Between the wearer's right hip and the motor of a lumbar exoskeleton lies a liner, 200 a year, which a padded belt grips by hook and loop. Its flat face toward the wearer is 5 mm inboard of the motor cup's floor. Seen from the right, with angles from forward through up about the hip axis, the cup has two M3 threads at radius 22.8, at 82.5° and 202.5°. Two 8 mm metal spacers stand on the cup at radius 28, at 293.5° and 322.5°. They carry an eye for 25 mm webbing, whose bar is 34 mm below the axis and which takes 230 N that the liner mustn't feel. Further out, from 28.8 mm outboard of the flat face, a 40 mm wide crank sweeps from 25° behind straight down to 130° forward, and up to 8° past either end as it flattens a buffer. A hinge pin crosses it 71 mm from the axis, and reaches 24.5 mm ahead of the crank's middle and 29.5 mm behind it. No finger may be caught between pin and liner. The body shell's edge stands 0.7 mm behind the liner's and may stray by as much. This seam slants from about 78 mm behind the axis on the wearer's side to about 130 mm at the rim. A side cover laps the rim, up to 50 mm outboard of the flat face. A 2.2 mm tapping screw goes down through the top of the liner into the cover's lug, 92 mm behind the axis, 69 mm above it and 41.5 mm outboard of the flat face. An encoder plug sits on the axis behind the wall.

This is a smooth, thin shell with bosses on one side, which suits moulded ABS with a 2.2 mm wall. Two tapered bosses reach the 5 mm to the motor cup, and countersunk M3 screws through them leave the wearer's side flush.

The strap's load stays out of the plastic. The spacers pass through 8.5 mm holes, so the eye is clamped to the cup and the liner only surrounds it. A 14 × 28 mm window behind the eye's bar gives the webbing room to loop round.

The rim is cut away in a fan where the crank swings. The cut starts 2 mm inboard of the crank and widens outward, so it also leaves the mould. On the axis the wall is thinned to 1.5 mm over a 22 mm circle for the encoder's plug. The sprue is on the flat face under the belt, where its drilled-out hole is hidden.

CAD program (CadQuery, mm):

```python
"""Right hip liner. x forward, y to the wearer's left, z up, from the hip axis midway between the hips; the flat face is at y = -184, and outboard is -y."""

import math
import cadquery as cq
from cadquery import Vector

WALL, LAP, LIP, LIP_HIGH, SEAM_GAP, BEVEL = 2.2, 4, 1.1, 1.2, 0.2, 3
COVES = dict(heel=3)  # the inside corners are rounded with half the wall or more: how far each round reaches along both walls
BACK_X, BODY_X, SIDE_Y, LINER_Y, FLAT_Y = -217, -127, 244, 184, 85
BACK_BEND, BODY_BEND = (115, 800, 15), (270, 600, 12)  # where the spine leaves the upright, radius, angle
BACK_PLAN = [(BACK_X, FLAT_Y), (-209, 125), (-184, 180), (-143, 221), (-100, 239), (-60, SIDE_Y)]
BODY_PLAN = [(BODY_X, FLAT_Y), (-121, 119.5), (-104, 149), (-78, 171), (-29, LINER_Y)]
HEAD_ROWS = [(0, 510, 0, 521, 14, 0, 511), (22, 510, 35, 521, 16, 33, 511), (44, 506, 65, 516, 22, 60, 507), (58, 494, 90, 497, 28, 84, 491),
             (63, 474, 99, 472, 30, 93, 471), (60, 454, 95, 446, 30, 89, 448), (49, 434, 78, 427, 26, 69, 429), (39, 414, 60, 410, 21, 50, 411), (35, 396, 54, 395, 20, 44, 396)]
SPINE_ROWS = [(38, 345, 54, 345, 19, 44, 345), (42, 275, 62, 275, 21, 44, 275), (47, 225, 67, 225, 20, 44, 225), (55, 175, 73, 175, 20, 48, 175),
              (62, 140, 80, 142, 19, 58, 142), (72, 114, 90, 121, 18, 72, 122), (FLAT_Y, 97, 103, 108, 17, FLAT_Y, 111)]
ARM_ROWS = [(105, 84, 120, 98, 15, 100, 101), (135, 72, 148, 87, 12, 118, 90), (170, 63, 179, 78, 10, 138, 79), (210, 58, 214, 71, 8, 158, 68),
            (250, 57, 252, 69, 7, 178, 61), (290, 58, 290, 70, 6, 205, 59), (331, 60, 331, 71, 6, 210, 58)]
TIP_ROWS = [(-28, 61, -25, 72, -16, 55), (-8, 59, -3, 70, -1, 54), (10, 51, 19, 62, 15, 50), (26, 37, 37, 47, 32, 39), (37, 19, 50, 27, 44, 22), (42, -3, 55, 0, 48, -1),
            (39, -25, 52, -27, 44, -24), (28, -42, 40, -47, 33, -41), (8, -49, 14, -58, 10, -51), (-25, -50, -25, -60, -13, -54)]  # x, z of the crease, the rim and the body side
SKIRT = [(-45, -56, -51), (-50, -60, -54)]  # z of the lower edge's crease, rim and body side: at the back, and along the arms
SPLIT_GIRTH, LINER_GIRTH, LAP_TURN = 262, 188, (200, 250)
SLOPE = 2
SEAM_SCREW = dict(at=(-92, 225.5, 69.45), tilt=(9, 1.7))  # on top of each side arm, through the liner into a lug of the cover; tilted inward and forward with the wall
CRANK_WAY = (-92, 92)  # the ends of the slot that the crank swings in: x of the rear one, and the front one's angle over the level
SEAT_EYE = dict(radius=28, spread=29, lead=14, slot=(4.5, 27), spacer=8, window=(-6, 8))  # a plate on each liner, screwed through it to the motor cup: its screws' circle and angle, and from the nearer one to its bar
DRIVE_Y, DRIVE_TURN = LINER_Y + 5, 142.5  # the drive's own x points opposite the middle of the crank's sweep
LINER_SCREWS = [(22.8, way * 60) for way in (-1, 1)]
SEAT_SCREWS = [(SEAT_EYE["radius"], 180 + way * SEAT_EYE["spread"]) for way in (-1, 0)]
HINGE_W = 34
KNUCKLE = 10.2
CLEAR = {3: 3.4}
SPRUE_HOLE = 8  # where a sprue is drilled out, under a cover or pad

BACK_CURVE, BODY_CURVE = (cq.Edge.makeSpline([Vector(*p) for p in plan], [Vector(0, 1, 0), Vector(1, 0, 0)]) for plan in (BACK_PLAN, BODY_PLAN))


def polar(radius, angle):
    return radius * math.cos(math.radians(angle)), radius * math.sin(math.radians(angle))


def smooth(rows, knots):
    """A curve through the rows: gives the row at any value between the first and last knot."""
    steps = [b - a for a, b in zip(knots, knots[1:])]
    rates = [[(v - u) / h for u, v in zip(a, b)] for a, b, h in zip(rows, rows[1:], steps)]
    slopes = [rates[0], *([(p * k + q * h) / (h + k) for p, q in zip(a, b)] for a, b, h, k in zip(rates, rates[1:], steps, steps[1:])), rates[-1]]

    def row(at):
        k = max(min(sum(knot <= at for knot in knots) - 1, len(steps) - 1), 0)
        h, t = steps[k], (at - knots[k]) / steps[k]
        return [(1 + 2 * t) * (1 - t) ** 2 * a + t * (1 - t) ** 2 * h * p + t * t * (3 - 2 * t) * b + t * t * (t - 1) * h * q for a, b, p, q in zip(rows[k], rows[k + 1], slopes[k], slopes[k + 1])]
    return row


def lean(z, bend):
    """How far forward the spine has come at height z, and its slope there."""
    start, radius, angle = bend
    turn = math.asin(min(max(z - start, 0) / radius, math.sin(math.radians(angle))))
    return radius * (1 - math.cos(turn)) + max(z - start - radius * math.sin(turn), 0) * math.tan(turn), turn


def skin(girth, z, depth=0.0, back=True):
    """A point of the outer (or body-side) skin, by its distance round the waist from the middle, and the way into the shell there."""
    curve, (shift, turn) = BACK_CURVE if back else BODY_CURVE, lean(z, BACK_BEND if back else BODY_BEND)
    run, length = abs(girth) - FLAT_Y, curve.Length()
    if run <= 1e-6 or z > 200:
        at, way = Vector(curve.positionAt(0).x, abs(girth), 0), Vector(0, 1, 0)
    elif run < length:
        at, way = curve.positionAt(run / length), curve.tangentAt(run / length)
    else:
        at, way = curve.positionAt(1) + Vector(run - length, 0, 0), Vector(1, 0, 0)
    side = math.copysign(1, girth)
    level = Vector(way.y, -way.x * side, 0)
    inward = Vector(level.x, level.y, -math.tan(turn) * level.x).normalized()
    return Vector(at.x + shift, at.y * side, z) + level * depth, inward * (1 if back else -1)


def girth_at(x, back=True):
    """The girth at which the straight end of a side arm reaches x."""
    curve = BACK_CURVE if back else BODY_CURVE
    return FLAT_Y + curve.Length() + x - curve.positionAt(1).x


def cove(before, corner, after, reach):
    """The start, the middle and the end of the round in an inside corner."""
    start, end = (corner + (point - corner).normalized() * reach for point in (before, after))
    return start, (start + corner * 2 + end) * 0.25, end


def outline():
    """The left half of the inner shell's edge in five runs (head, spine, arm top, tip, skirt). Each station has the corners of the profile."""
    arm_end = (girth_at(BACK_PLAN[-1][0]), ARM_ROWS[-1][1], girth_at(BACK_PLAN[-1][0]), *ARM_ROWS[-1][3:5], girth_at(BODY_PLAN[-1][0], False), ARM_ROWS[-1][6])
    tip = [(girth_at(a), b, girth_at(c), d, arm_end[4], girth_at(e, False), f) for a, b, c, d, e, f in TIP_ROWS]
    under = lambda r, f: (r[0], SKIRT[0][0] + f * (SKIRT[1][0] - SKIRT[0][0]), r[0], SKIRT[0][1] + f * (SKIRT[1][1] - SKIRT[0][1]), arm_end[4], r[5], SKIRT[0][2] + f * (SKIRT[1][2] - SKIRT[0][2]))
    crown = HEAD_ROWS[1]
    rows = [(-crown[0], crown[1], -crown[2], *crown[3:5], -crown[5], crown[6]), *HEAD_ROWS, *SPINE_ROWS, *ARM_ROWS[:-1], arm_end, *tip, under(arm_end, 1)]
    knots = [0]
    for a, b in zip(rows, rows[1:]):
        knots.append(knots[-1] + math.dist(a[2:4], b[2:4]))
    curve, ends = smooth(rows, knots), [1]
    for more in (len(HEAD_ROWS) - 1, len(SPINE_ROWS), len(ARM_ROWS), len(TIP_ROWS) + 1):
        ends.append(ends[-1] + more)
    runs = [[curve(knots[a] + (knots[b] - knots[a]) * k / n) for k in range(n + 1)] for a, b, n in zip(ends, ends[1:], (16, 20, 16, 20))]
    runs.append([under(r, math.sin(min((r[0] - FLAT_Y) / 120, 1) * math.pi / 2) ** 2) for r in runs[2][::-1]])
    stations = [r for run in runs for r in run[:-1]] + [runs[-1][-1]]
    spots = [(skin(*r[2:5])[0], *skin(r[5], r[6], back=False)) for r in stations]
    facing = lambda way, a, b: way.cross(b - a).normalized()
    mitre = lambda a, b: (a + b) * (WALL / (1 + a.dot(b)))
    corners = []
    for k, (rim, edge, out_of) in enumerate(spots):
        before, after = spots[max(k - 1, 0)], spots[min(k + 1, len(spots) - 1)]
        rim_way, edge_way = after[0] - before[0], after[1] - before[1]
        if k in (0, len(spots) - 1):
            rim_way = edge_way = Vector(0, 1 if k == 0 else -1, 0)
        heel = edge + (out_of - out_of.cross(edge_way).normalized()) * BEVEL
        share = math.sin(min(max((stations[k][2] - LAP_TURN[0]) / (LAP_TURN[1] - LAP_TURN[0]), 0), 1) * math.pi / 2) ** 2
        draw = (Vector(1 - share, 0, 0) + skin(*stations[k][2:4])[1] * share).normalized()  # the lap joint runs the way that the moulds open
        wall = rim_way.cross(draw).normalized()
        seam = lambda run, deep: rim + draw * (LAP + run) + wall * deep
        bevelled = facing(edge_way, heel, edge)
        inner = [edge, heel, seam(SEAM_GAP, -0.15), seam(SEAM_GAP, LIP + 0.1), seam(-LIP_HIGH, LIP + 0.2), seam(-LIP_HIGH, 2 * LIP + 0.1), seam(1, 2 * LIP + 0.25),
                 heel + mitre(facing(edge_way, rim, heel), bevelled), edge + mitre(out_of, bevelled)]
        side = inner[-2] - inner[-3]
        foot = inner[-2] + side * ((inner[-1] - inner[-2]).dot(out_of) / side.dot(out_of))  # where the side wall would meet the floor without its bevel
        inner[-2:] = cove(inner[-3], foot, foot + out_of.cross(edge_way), COVES["heel"])
        corners.append(inner)
    cuts = [sum(len(run) - 1 for run in runs[:k]) for k in range(len(runs) + 1)]
    return [corners[a:b + 1] for a, b in zip(cuts, cuts[1:])]


def rail(points):
    return cq.Edge.makeLine(*points) if len(points) == 2 else cq.Edge.makeSpline(points, parameters=list(range(len(points))))


def sheet_between(a, b):
    return cq.Face.makeRuledSurface(rail(a), rail(b))


def hull(runs):
    """A profile run round the outline and its mirror image, and closed by the skin on both faces. The last three points of the profile are a round."""
    other = lambda points: [Vector(p.x, -p.y, p.z) for p in points]
    loops = []
    for corner in range(len(runs[0][0])):
        head, spine, top, tip, skirt = ([profile[corner] for profile in run] for run in runs)
        loops.append([other(head[:0:-1]) + head, spine, top, tip, skirt, [skirt[-1], *other(skirt[-1:])], other(spine), other(top), other(tip), other(skirt)])
    flat = loops[:-2]
    faces = [sheet_between(a, b) for near, far in zip(flat, flat[1:]) for a, b in zip(near, far)]
    faces += cq.Solid.makeLoft([cq.Wire.assembleEdges([rail(run) for run in loop]) for loop in loops[-3:]]).Faces()
    for head, spine, top, tip, skirt, hem, spine2, top2, tip2, skirt2 in (loops[0], loops[-1]):
        faces += [sheet_between(spine, spine2), sheet_between(top, skirt[::-1]), sheet_between(top2, skirt2[::-1])]
        faces += [cq.Face.makeFromWires(cq.Wire.assembleEdges([rail(run), rail([run[-1], run[0]])])) for run in (head, tip, tip2)]
        faces.append(cq.Face.makeFromWires(cq.Wire.makePolygon([top[0], *hem, top2[0]], close=True)))
    return cq.Solid.makeSolid(cq.Shell.makeShell(faces)).fix()


def circle_of(places):
    return [polar(radius, angle) for radius, angle in places]


def rod(d, low, high, plane, at=((0, 0),)):
    """Cylinders from low to high over the plane."""
    return cq.Workplane(plane).workplane(offset=low).pushPoints(list(at)).circle(d / 2).extrude(high - low)


def funnel(d_low, d_high, low, high, plane, at):
    """Cones from low to high over the plane."""
    cone = cq.Solid.makeCone(d_low / 2, d_high / 2, high - low, Vector(0, 0, low), Vector(0, 0, 1))
    return cq.Workplane(plane).pushPoints(list(at)).eachpoint(lambda loc: cone.moved(loc), True)


def drafted(d, start, end, plane, at, angle):
    """Bosses: d across at start, and widening toward end."""
    grown, (low, high) = d + 2 * abs(end - start) * math.tan(math.radians(angle)), sorted((start, end))
    ends = (d, grown) if start < end else (grown, d)
    return funnel(*ends, low, high, plane, at)


def side_room():
    """All that lies ahead of the seam behind the right hip liner."""
    at = skin(-SPLIT_GIRTH, 0)[0] + Vector(*polar(1, 90 + SLOPE), 0) * (ARM_ROWS[-3][4] + LAP)
    inward = (skin(-LINER_GIRTH, 0, back=False)[0] - at).normalized()
    ahead = Vector(inward.y, -inward.x, 0)
    corners = [at + inward * a + ahead * b for a, b in ((-50, 0), (130, 0), (320, 260), (-50, 260))]
    return cq.Workplane("XY", origin=(0, 0, -90)).polyline([(p.x, p.y) for p in corners]).close().extrude(200)


def seam_seat():
    """Under the head of the seam screw."""
    (x, y, z), (inward, forward) = SEAM_SCREW["at"], SEAM_SCREW["tilt"]
    return cq.Plane(cq.Location((x, -y, z)) * cq.Location((0, 0, 0), (1, 0, 0), -inward) * cq.Location((0, 0, 0), (0, 1, 0), forward))


def crank_slot():
    """In the right liner's rim, for crank and hinge; it widens toward the seam. With the crank on a flattened buffer, each end is still 25 from the hinge pin (ISO 13854, a finger)."""
    rear, front = CRANK_WAY
    fan = lambda more: [(0, 0), (rear - more, -30), (rear - more, -90), *(polar(100 + more, -90 + (front + more + 90) * k / 5) for k in range(6))]
    return (
        cq.Workplane("XZ", origin=(0, -DRIVE_Y - (HINGE_W - KNUCKLE - 2), 0))
        .polyline(fan(0)).close()
        .workplane(offset=60)
        .polyline(fan(4)).close()
        .loft(ruled=True)
    )


# the drive's plane: z points outboard
turn_x, turn_z = polar(1, DRIVE_TURN)
axis, inside = cq.Plane((0, -DRIVE_Y, 0), (turn_x, 0, turn_z), (0, -1, 0)), LINER_Y - DRIVE_Y

# in the middle of the seat eye's bar, on the flat face: x along the seat strap, z toward the wearer
near, far = (axis.toWorldCoords((x, y, inside)) for x, y in circle_of(SEAT_SCREWS))
eye = cq.Plane(near + (near - far).normalized() * SEAT_EYE["lead"], near - far, (0, 1, 0))
eye_holes = [(-SEAT_EYE["lead"] - run, 0) for run in (0, (near - far).Length)]
start, end = SEAT_EYE["window"]
window = (
    cq.Workplane(eye)
    .center((start + end) / 2, 0)
    .placeSketch(cq.Sketch().rect(end - start, SEAT_EYE["slot"][1] + 1).vertices().fillet(2))
    .extrude(WALL + 0.5, both=True)
)

liner = (
    cq.Workplane(obj=hull(outline()))
    .intersect(side_room())
    .union(drafted(8.4, 0, inside + 1, axis, circle_of(LINER_SCREWS), 2))
    .cut(rod(CLEAR[3], inside - 1, 1, axis, circle_of(LINER_SCREWS)))
    .cut(funnel(6.9, CLEAR[3], inside, inside + 1.85, axis, circle_of(LINER_SCREWS)))
    .cut(crank_slot())
    .cut(rod(22, inside + WALL - 0.7, inside + WALL + 1, axis))  # room for the rotor encoder's socket
    .union(drafted(SEAT_EYE["spacer"] + 3.6, inside, -1, eye, eye_holes, 2))
    .cut(rod(SEAT_EYE["spacer"] + 0.5, inside - 1, 1, eye, eye_holes))
    .cut(window)  # the webbing passes behind the eye's bar
)
liner = cq.Workplane(obj=max(liner.solids().vals(), key=lambda solid: solid.Volume()))

result = (
    liner
    .cut(rod(SPRUE_HOLE, -4, 1, cq.Plane((-20, -LINER_Y, 18), (1, 0, 0), (0, 1, 0))))
    .cut(rod(2.5, -4, 1, seam_seat()))
)
```
